When a rotating camera head scrapes along a sewer wall, its upper right edge takes the wear. This replaceable part protects the aluminium there. Datum: the point where the head's axis of rotation meets its rear face; x forward, y left, z up; mm.

- Head: side face at y −47 and top at z 42, joined by a 45° bevel 8 wide; it ends in front at x 57. Below z 24 the side's front edge is bevelled from x 50 on; above, this bevel runs out in a curve, which reaches z 31.3 at the front.
- M2.5 threads: in the side at x 6 and 43, z 27.5; in the top at x 5 and 20, y −33.5.
- A lamp body stands on the top from x 16 on, and reaches out to y −28.5.
- Load: scraping, and knocks of 300 N.
- Sewage and grit.
- 40 a year.

Hard-wearing and cheap to replace points to sheet: 2 mm stainless 304, laser-cut and bent twice by 45°. The sheet is thick enough for the screws' heads to be sunk in it.

The guard is 56 mm long, 1 mm short of the head's front. It runs from z 22.5 on the side, over the bevel, to y −29 on the top, 0.5 mm beside the lamp body. Between the bends it stands 0.7 mm clear of the bevel, which lets it lie flat on both faces even if a bend is slightly off. For this the bends have their inner corners at z 35 on the side and y −40 on the top, 1 mm beyond the edges of the head's bevel, and their inner curves start 0.17 mm beyond those edges. With the corners only 0.5 mm beyond, each curve would start 0.33 mm before the edge and cut 0.03 mm into it. The inner bend radius is 2 mm, equal to the sheet.

At the front the lower edge steps up from z 22.5 to 29.5 beyond x 49, since the head's own bevel leaves little to lie on there.

Four M2.5 countersunk screws hold it, two in each face. Their seats are 1.35 mm deep in the 2 mm sheet, so the heads sit flush and do not catch on the pipe.

The part in build123d (millimetres):

```python
"""Right guard."""

import math
from build123d import *

CLEAR = {2.5: 2.9, 3: 3.4, 4: 4.5, 5: 5.5, 6: 6.6, 8: 8.5}
SINK = 2.24


def both(spots):
    """Each spot, and its mirror image in the second coordinate."""
    return [(u, s * v) for u, v in spots for s in (-1, 1)]


HEAD_Y = 47
HEAD_TOP = 42
HEAD_CORNER = 8
GUARD_T, GUARD_L, GUARD_FOOT, GUARD_EDGE, GUARD_SCREWS, GUARD_TOP_SCREWS = 2, 56, 22.5, 29, [(6, 27.5), (43, 27.5)], both([(5, 33.5), (20, 33.5)])
GUARD_HEM = [(0, GUARD_FOOT + 2), (2, GUARD_FOOT), (47.5, GUARD_FOOT), (49, GUARD_FOOT + 1.5), (49, 29.5, 5), (GUARD_L, 29.5)]


def outline(corners, grow=0):
    """A closed sketch through corners (u, v) or (u, v, radius), grown or shrunk all round."""
    with BuildSketch() as sketch:
        area = sum(a[0] * b[1] - a[1] * b[0] for a, b in zip(corners, [*corners[1:], corners[0]]))
        Polygon(*[c[:2] for c in (corners if area > 0 else corners[::-1])], align=None)
        for u, v, r in (c for c in corners if len(c) > 2 and c[2]):
            fillet(sketch.vertices().sort_by_distance((u, v, 0))[0], r)
        if grow:
            offset(amount=grow)
    return sketch.sketch


def pad(axis, sketch, start, end, mode=Mode.ADD):
    """Extrudes a sketch along an axis; it is drawn in the other two, in the order x, y, z."""
    plane = {"X": Plane.YZ.offset(min(start, end)), "Y": Plane.XZ.offset(-max(start, end)), "Z": Plane.XY.offset(min(start, end))}[axis]
    return extrude((outline(sketch) if isinstance(sketch, list) else sketch).moved(plane.location), abs(end - start), dir=plane.z_dir, mode=mode)


def on(face, level, spots):
    """Places on the face that looks toward "+X", "-Y" and so on, with z pointing out of it."""
    k, sign = "XYZ".index(face[1]), int(face[0] + "1")
    return [Plane((*s[:k], level, *s[k:]), x_dir=(k > 0, k == 0, 0), z_dir=[sign * (i == k) for i in range(3)]).location for s in spots]


def hole(places, wall):
    """Cuts a round hole at each place; its wall is a row of (diameter, depth)."""
    points = [(0, 0, -wall[0][1]), *[(d / 2, 0, -z) for d, z in wall if d], (0, 0, -wall[-1][1])]
    cutter = Solid.revolve(Face(Wire.make_polygon(points)), 360, Axis.Z)
    add([cutter.moved(p) for p in places], mode=Mode.SUBTRACT)


def countersunk(places, size, depth):
    hole(places, [(SINK * size, 0), (CLEAR[size], (SINK * size - CLEAR[size]) / 2), (CLEAR[size], depth)])


t, out = GUARD_T, GUARD_T * math.tan(math.radians(22.5))
knee, shoulder = HEAD_TOP - HEAD_CORNER, HEAD_Y - HEAD_CORNER
with BuildPart() as guard:  # stands 0.7 clear of the head's bevel between its bends, whose inner curves start beyond the bevel's edges
    pad("X", [(-HEAD_Y, GUARD_FOOT), (-HEAD_Y, knee + 1, t), (-shoulder - 1, HEAD_TOP, t), (-GUARD_EDGE, HEAD_TOP), (-GUARD_EDGE, HEAD_TOP + t),
              (-shoulder - 1 - out, HEAD_TOP + t, 2 * t), (-HEAD_Y - t, knee + 1 + out, 2 * t), (-HEAD_Y - t, GUARD_FOOT)], 0, GUARD_L)
    pad("Y", [*GUARD_HEM, (GUARD_L, HEAD_TOP + t), (0, HEAD_TOP + t)], -HEAD_Y - t, 0, Mode.INTERSECT)
    countersunk(on("-Y", -HEAD_Y - t, GUARD_SCREWS) + on("+Z", HEAD_TOP + t, GUARD_TOP_SCREWS[0::2]), 2.5, t)

result = guard.part
```
